This plate carries the two brush motors of a floor scrubber, and everything else on the brush deck stands on it or hangs from it. Datum is its centre, x to the left, y rearward.

- Motor axes: (112.6, -28.1) and (-112.6, 28.1). Each motor has a pilot of 50 and four M6 threads on a circle of 76, at 45 degrees to x.
- Brushes below: 230 across. The plate must cover them and carry a splash guard round its edge.
- Water nozzles, M6: (112.6, 66.9) and (-112.6, -66.9).
- Lifting lugs, 3 thick: x = ±12.5, y = 0.
- Arm posts, 6.35 thick: x = ±33.2, from y = 22 to 86.

The brushes press on the floor with 216 N in all, on an uneven floor through one brush alone. Water and detergent everywhere. 300 a year.

The parts stand on both faces of one plane, so a flat laser-cut plate does the job. Its outline is a round of R 120 about each brush, 5 mm beyond the bristles, joined by straights that draw in to a waist of 189 mm.

The waist is the weak section. With the whole 216 N on one brush, 116 mm away, it bears 25 N m. In 3.04 mm mild steel that is 25,000 / (189 x 3.04² / 6), or about 86 MPa. The plate bears this alone: the splash guard's rim, welded along the edge, comes in two halves that each end 0.5 mm short of the waist. S235 yields at 235 MPa, 2.7 times as much.

The motors centre themselves in holes of 50.3, and their screws pass through holes of 6.6. The nozzles use the same size. Lugs and posts enter slots with 0.3 mm of play and are welded there, so their positions come from the laser and not from a jig. Powder coat follows on the welded deck.

CAD program (CadQuery, mm):

```python
"""Deck plate. Its centre, the datum, lies at x = 0, y = -272 here; its underside is z = 0."""

from math import cos, radians, sin, tan
import cadquery as cq

T3 = 3.04
T6 = 6.35
CLEAR = {6: 6.6}  # clearance holes by screw
TAB_W = 12
TAB_PLAY = 0.3
TABS = {"deck post": (-236, -198)}
POST_X = 30
LUG_GAP = 22
DECK_Y = -272
DECK_R = 120
BRUSH_PITCH = 232
DECK_SKEW = 14  # the left brush runs 56 ahead of the right one, so that their tracks overlap by 5 before the bristles splay; they scrub 455
MOTOR_PCD, MOTOR_PILOT, WATER_R = 76, 50, 95
SIDES = (1, -1)


def polar(r, angle, u=0, v=0):
    return u + r * cos(radians(angle)), v + r * sin(radians(angle))


def mirrored(x, y):
    return [(s * x, y) for s in SIDES]


POST_MIDDLE = POST_X + T6 / 2
LUG_MIDDLE = (LUG_GAP + T3) / 2
MOTOR_HOLES = [polar(MOTOR_PCD / 2, a) for a in (45, 135, 225, 315)]
BRUSHES = [polar(s * BRUSH_PITCH / 2, -DECK_SKEW, 0, DECK_Y) for s in SIDES]
NOZZLES = [(x, y + s * WATER_R) for (x, y), s in zip(BRUSHES, SIDES)]
MOTOR_SCREWS = [(x + u, y + v) for x, y in BRUSHES for u, v in MOTOR_HOLES]

# Straight, round and straight about each brush; the straights meet at the deck's waist. The brushes lie along the plane's x.
r = DECK_R - 0.05
nose = BRUSH_PITCH / 2 + r
x, y = polar(r, 90 + DECK_SKEW, BRUSH_PITCH / 2)
waist = y - x * tan(radians(DECK_SKEW))
deck_plane = cq.Plane(origin=(0, DECK_Y, 0), xDir=(*polar(1, -DECK_SKEW), 0), normal=(0, 0, 1))

plate = (
    cq.Workplane(deck_plane)
    .moveTo(0, waist)
    .lineTo(x, y)
    .threePointArc((nose, 0), (x, -y))
    .lineTo(0, -waist)
    .lineTo(-x, -y)
    .threePointArc((-nose, 0), (-x, y))
    .close()
    .extrude(T3)
)

result = (
    plate.copyWorkplane(cq.Workplane("XY"))
    # The openings for the tabs of the lugs and the deck posts
    .pushPoints(mirrored(LUG_MIDDLE, DECK_Y))
    .rect(T3 + TAB_PLAY, TAB_W + TAB_PLAY)
    .cutBlind(T3)
    .pushPoints([p for v in TABS["deck post"] for p in mirrored(POST_MIDDLE, v)])
    .rect(T6 + TAB_PLAY, TAB_W + TAB_PLAY)
    .cutBlind(T3)
    # Motor pilots, motor screws and water nozzles
    .pushPoints(BRUSHES)
    .circle((MOTOR_PILOT + 0.3) / 2)
    .cutBlind(T3)
    .pushPoints(MOTOR_SCREWS + NOZZLES)
    .circle(CLEAR[6] / 2)
    .cutBlind(T3)
)
```
